- The visible lid round a tube rack that runs from 4 to 70 °C. Room air must not reach the cold metal under it, and condensate must run off outside.
- Datum: the rack's axis, z from the top of the rack's flange.
- Rack: 114 by 80, rising through the lid to z 13.5. Flange 132 by 98, with M2.5 threads, 5.2 deep, at (0, ±43.3) and (±60.3, 0).
- A 1.5 mm sponge lies on the flange, to be squeezed to 1.
- Lower down, a second sponge ring must be pressed to z -28 all round.
- Outside stands a metal collar, 145 by 122 inside, lower at front and back. Water runs across the second sponge and out over those two edges.
- Users touch and wipe it.
- 600 a year, over five years.

Water should find no seam on the way down, so this is one moulded cap with rounded top edges. 3,000 pieces justify the mould. PC-ABS V0 takes the 70 °C rack beside it.

The cap is 140 by 116 at its rim, which leaves 2.5 to 3 mm to the collar, so that water can run down onto the lower sponge and out across it. Walls are 2.5 mm with 0.6° draft, and the cap narrows upward, so it leaves the mould and sheds water the same way.

Four short bosses stand on the flange and hold the top's underside 1 mm above it. They set the upper sponge's squeeze, and the screws can't crush it. The 31.5 mm height then brings the rim to z -28 for the lower sponge.

The opening is 114.6 by 80.6, 0.3 mm clear of the rack on each side.

CAD program (CadQuery, mm):

```python
"""Shroud. Origin: the middle of its top."""

from math import radians, tan
import cadquery as cq

DRAFT = 0.6                                 # of all mouldings, in degrees
WALL = 2.5                                  # of the large mouldings
RACK, RACK_Z = (114, 80, 18), 175
RACK_FLANGE_T = 7.5
SHROUD, SHROUD_TOP = (140, 116, 31.5), 186
SHROUD_SCREWS = [(0, -43.3), (60.3, 0), (0, 43.3), (-60.3, 0)]


def at_z(z):
    return cq.Workplane("XY", origin=(0, 0, z))


def rounded(w, d, r):
    return cq.Sketch().rect(w, d).vertices().fillet(r)


def drafted(z, w, d, length, r, taper=DRAFT):
    """A rounded block from z upwards that narrows along its length."""
    shrink = length * tan(radians(taper))
    top = rounded(w - 2 * shrink, d - 2 * shrink, r - shrink)
    return (
        at_z(z)
        .placeSketch(rounded(w, d, r), top.moved(cq.Location(cq.Vector(0, 0, length))))
        .loft(ruled=True)
    )


def shroud_room(wall=0):
    w, d, h = SHROUD
    room = drafted(-h, w - 2 * wall, d - 2 * wall, h - wall, r=4 - wall)
    return room.faces(">Z").edges().fillet(0.8 if wall else 3)


boss = SHROUD_TOP - RACK_Z - RACK_FLANGE_T
bosses = at_z(-boss).pushPoints(SHROUD_SCREWS).circle(5.2 / 2).extrude(boss - 1, taper=-DRAFT)
holes = at_z(-boss).pushPoints(SHROUD_SCREWS).circle(3 / 2).extrude(boss, taper=DRAFT)
window = at_z(-WALL).placeSketch(rounded(RACK[0] + 0.6, RACK[1] + 0.6, 0.8)).extrude(WALL)

result = shroud_room().cut(shroud_room(WALL)).union(bosses).cut(holes).cut(window)
```
